This is the upper half of a toy robot controller's case. It fits between two beams 64.2 mm apart and hangs from four 5 mm snap pins at y = 24 and -16 mm, 7 mm below its face. From the face's centre it must leave openings for two rows of three 16 mm square ports (y = 24 and -16), a 31.8 x 11.2 mm lens (y = 4), four 7.8 x 4.6 mm keys (x = ±24, y = 9.3 and -1.3), a sounder (y = -36) and a 48 mm wide infrared window in the +y end, which wraps 4.4 mm onto the face, and 8 mm in a tab 8 mm wide at its middle. The lower case, 63.8 x 95.8 mm, meets it 16 mm below the face; the circuit board, 12.6 mm below it, is held by 2.2 mm tapping screws at (±20, ±37). Studs at (±12, 36) carry posts with up to 14 N in all. 50,000 a year.

The shell is injection moulded in ABS, which takes studs, snap pins and tapping screws. Its wall is 1.5 mm, with 0.6° of draft from the seam up.

The face is flat over 48 mm and falls 3 mm to each side. Over each pin hole the slope rises again; without that, only 0.9 mm would be left above the 6.2 mm counterbore. Blocks hang from the roof round the holes and end 6.7 mm in, where the pins' lips snap out. Two slides form these side holes.

Four screw posts also hang from the roof and press on the board, so the screws clamp board and lower parts together. Guides round the keys come down to 5.7 mm below the face.

The two port rows are open across the full 48 mm, as the ports fill them. The rest of the face has 22 studs on the 8 mm grid, two of them under the posts. Five slots of 1.3 x 8 mm let the sounder through.

CAD program (FreeCAD, mm):

```python
"""Blue shell. z = 0 is the underside of the closed case, 35.2 mm below the face."""

import math
import FreeCAD as App
import Part
from FreeCAD import Vector

PITCH = 8
PLAY = 0.1  # each side of an element stands this far inside its grid
PLATE = 3.2
SOCKET = 4.8
GRIP = 0.08  # by which studs are larger than their sockets
STUD_D = SOCKET + GRIP
STUD_H = 1.7
HOLE = 5
RECESS_D = 6.2
RECESS = 1  # counterbore's floor below the grid face
BOSS_W = 7.4  # round a pin hole inside a case
DRAFT = 0.6
LEAD_IN = 0.3
CASE_W = 8 * PITCH - 2 * PLAY
CASE_L = 12 * PITCH - 2 * PLAY
CASE_H = 11 * PLATE
SEAM = 6 * PLATE
CASE_WALL = 1.5
FIELD = 6 * PITCH  # width of the studded face
SHOULDER = 3
BUMP = 2
MOUNT_Y = (3 * PITCH, -2 * PITCH)
BLUE_MOUNT_DEPTH = 7
PIT = (3.2, 5.4, 1.8)
PIT_X = 28
INPUT_Y = 3 * PITCH
OUTPUT_Y = -2 * PITCH
LENS = (31.8, 11.2, 8.8)  # length, width in the middle, width at the ends
LENS_Y = 4
KEY = (7.8, 4.6)
KEY_AT = [(x, LENS_Y + y) for x in (-24, 24) for y in (5.3, -5.3)]
KEY_SEAT = 29.5
WINDOW_WRAP = 4.4
WINDOW_TAB = 8
SOUND_AT = [(x, y) for x in (-7.2, 7.2) for y in (-37, -39)]
SOUND_D = 1.1
GRILLE_AT = (0, -36)
BOARD = (59.2, 88, 1.6)
BOARD_Z = 21
BOARD_TOP = BOARD_Z + BOARD[2]
SCREW_AT = [(x, y) for x in (-20, 20) for y in (-37, 37)]
SCREW_D = 2.2
SCREW_L = 9.5


def lean(height):
    """What the draft takes off a wall over that height."""
    return height * math.tan(math.radians(DRAFT))


def grid(nx, ny):
    return [((i - (nx - 1) / 2) * PITCH, (j - (ny - 1) / 2) * PITCH) for i in range(nx) for j in range(ny)]


def box(x, y, z, width, length, height):
    """A box centred on x and y, standing on z."""
    return Part.makeBox(width, length, height, Vector(x - width / 2, y - length / 2, z))


def rectangle(x, y, z, width, length, radius=0):
    """A level rectangle centred on x and y, with rounded corners if there is a radius."""
    a, b = width / 2 - radius, length / 2 - radius
    corners = [(x + a, y + b), (x - a, y + b), (x - a, y - b), (x + a, y - b)]
    if not radius:
        points = [Vector(u, v, z) for u, v in corners]
        return Part.makePolygon(points + points[:1])
    arcs = []
    for i, (u, v) in enumerate(corners):
        angles = [(i + part_turn) * math.pi / 2 for part_turn in (0, 0.5, 1)]
        arcs.append([Vector(u + radius * math.cos(t), v + radius * math.sin(t), z) for t in angles])
    edges = []
    for arc, following in zip(arcs, arcs[1:] + arcs[:1]):
        edges.append(Part.Arc(*arc).toShape())
        edges.append(Part.LineSegment(arc[2], following[0]).toShape())
    return Part.Wire(edges)


def drafted(x, y, width, length, z0, z1, radius=0, widen=False):
    """A block with drafted sides; the sizes are those at z0, and it narrows towards z1 unless it is to widen."""
    more = lean(abs(z1 - z0)) * (1 if widen else -1)
    start = rectangle(x, y, z0, width, length, radius)
    end = rectangle(x, y, z1, width + 2 * more, length + 2 * more, radius + more if radius else 0)
    return Part.makeLoft([start, end], True, True)


def stud(x, y, z):
    body = Part.makeCylinder(STUD_D / 2, STUD_H)
    rim = [e for e in body.Edges if e.CenterOfMass.z > STUD_H - 0.01]
    return body.makeChamfer(LEAD_IN, rim).translated(Vector(x, y, z))


def pin_hole(length, at, way):
    """A pin hole from the grid face, with its counterbore and lead-in."""
    recess = Part.makeCone(RECESS_D / 2, RECESS_D / 2 - 2 * lean(RECESS), RECESS, at, way)
    lead_in = Part.makeCone(HOLE / 2 + LEAD_IN, HOLE / 2, LEAD_IN, at + way * RECESS, way)
    start = RECESS + LEAD_IN
    bore = Part.makeCylinder(HOLE / 2, length - start, at + way * start, way)
    return recess.fuse([lead_in, bore])


def crowned(wall, shoulder):
    """The top shell's section, flat over the stud field and falling to each side, drawn out along y."""
    top = CASE_H - wall
    side = [(FIELD / 2, top), (CASE_W / 2, top - shoulder), (CASE_W / 2 + 1, top - shoulder), (CASE_W / 2 + 1, SEAM)]
    points = [Vector(x, -CASE_L, z) for x, z in [(-x, z) for x, z in side] + side[::-1]]
    body = Part.Face(Part.makePolygon(points + points[:1])).extrude(Vector(0, 2 * CASE_L, 0))
    # the case's outline is widest at the seam
    block = drafted(0, 0, CASE_W - 2 * wall, CASE_L - 2 * wall, SEAM, CASE_H + 1)
    return body.common(block)


def lens_outline(y, z):
    a, b, c = (size / 2 for size in LENS)
    edges = [
        Part.Arc(Vector(-a, y - c, z), Vector(0, y - b, z), Vector(a, y - c, z)).toShape(),
        Part.LineSegment(Vector(a, y - c, z), Vector(a, y + c, z)).toShape(),
        Part.Arc(Vector(a, y + c, z), Vector(0, y + b, z), Vector(-a, y + c, z)).toShape(),
        Part.LineSegment(Vector(-a, y + c, z), Vector(-a, y - c, z)).toShape(),
    ]
    return Part.Face(Part.Wire(edges))


def shell_room(hole_z):
    """The inside of the top shell, less what hangs from its roof."""
    inner_x = CASE_W / 2 + PLAY - PITCH + RECESS + LEAD_IN
    hanging = []
    for s in (-1, 1):  # sockets for the mounting pins
        for y in MOUNT_Y:
            hanging.append(drafted(s * (inner_x + PITCH / 2), y, PITCH, BOSS_W, CASE_H, hole_z - BOSS_W / 2))
    for x, y in KEY_AT:  # guides of the keys
        hanging.append(drafted(x, y, KEY[0] + 2.6, KEY[1] + 2.6, CASE_H, KEY_SEAT, radius=2.5))
    pilots = []
    for x, y in SCREW_AT:
        foot = Vector(x, y, BOARD_TOP)
        height = CASE_H - BOARD_TOP
        hanging.append(Part.makeCone(SCREW_D + 0.2, SCREW_D + 0.2 + lean(height), height, foot))
        pilots.append(Part.makeCone(0.4 * SCREW_D, 0.4 * SCREW_D - lean(SCREW_L), SCREW_L, foot))
    return crowned(CASE_WALL, SHOULDER).cut(hanging).fuse(pilots)


def window():
    """The infrared window seen from the face: a band along the end and a tab in the middle."""
    return [
        box(0, CASE_L / 2, SEAM, FIELD, 2 * WINDOW_WRAP, CASE_H),
        box(0, CASE_L / 2, SEAM, WINDOW_TAB, 2 * WINDOW_TAB, CASE_H),
    ]


SHELL_STUDS = [(x, y) for x, y in grid(6, 12) if y == 4.5 * PITCH or y < OUTPUT_Y - PITCH and not (y == -4.5 * PITCH and abs(x) < PITCH)]


def top_shell(mount_depth):
    hole_z = CASE_H - mount_depth
    bumps = []
    for y in MOUNT_Y:  # the shoulders rise over each mounting hole
        section = [(y - 10.5, CASE_H - SHOULDER - 0.2), (y + 14, CASE_H - SHOULDER - 0.2), (y + 5, CASE_H + 0.2), (y - 9, CASE_H + 0.2)]
        points = [Vector(-CASE_W, v, z) for v, z in section]
        bumps.append(Part.Face(Part.makePolygon(points + points[:1])).extrude(Vector(2 * CASE_W, 0, 0)))
    shell = crowned(0, SHOULDER - BUMP).common(Part.makeCompound(bumps))
    shell = shell.fuse(crowned(0, SHOULDER)).removeSplitter()
    shell = shell.cut(shell_room(hole_z))

    shell = shell.cut(window())
    openings = [box(0, y, KEY_SEAT, FIELD, 2 * PITCH, PITCH) for y in (INPUT_Y, OUTPUT_Y)]
    openings.append(lens_outline(LENS_Y, KEY_SEAT).extrude(Vector(0, 0, PITCH)))
    for x, y in SOUND_AT:
        openings.append(Part.makeCylinder(SOUND_D / 2, PITCH, Vector(x, y, KEY_SEAT)))
    for x, y in KEY_AT:
        openings.append(drafted(x, y, KEY[0] + 0.3, KEY[1] + 0.3, KEY_SEAT, KEY_SEAT + PITCH, radius=1.65, widen=True))
    shell = shell.cut(openings)

    mounts = []
    for side in (-1, 1):
        for y in MOUNT_Y:
            mounts.append(box(side * PIT_X, y + 1, CASE_H - PIT[2], *PIT))
            mounts.append(pin_hole(PITCH - PLAY, Vector(side * (CASE_W / 2 + PLAY), y, hole_z), Vector(-side, 0, 0)))
    shell = shell.cut(mounts)

    return shell.fuse([stud(x, y, CASE_H) for x, y in SHELL_STUDS]).removeSplitter()


grille = []  # over the sounder
for i in range(5):
    x = GRILLE_AT[0] + (i - 2) * 2.4
    grille.append(box(x, GRILLE_AT[1], CASE_H - CASE_WALL - 0.5, 1.3, 8, 2 * CASE_WALL + 1))

result = top_shell(BLUE_MOUNT_DEPTH).cut(grille)
Part.show(result)
```
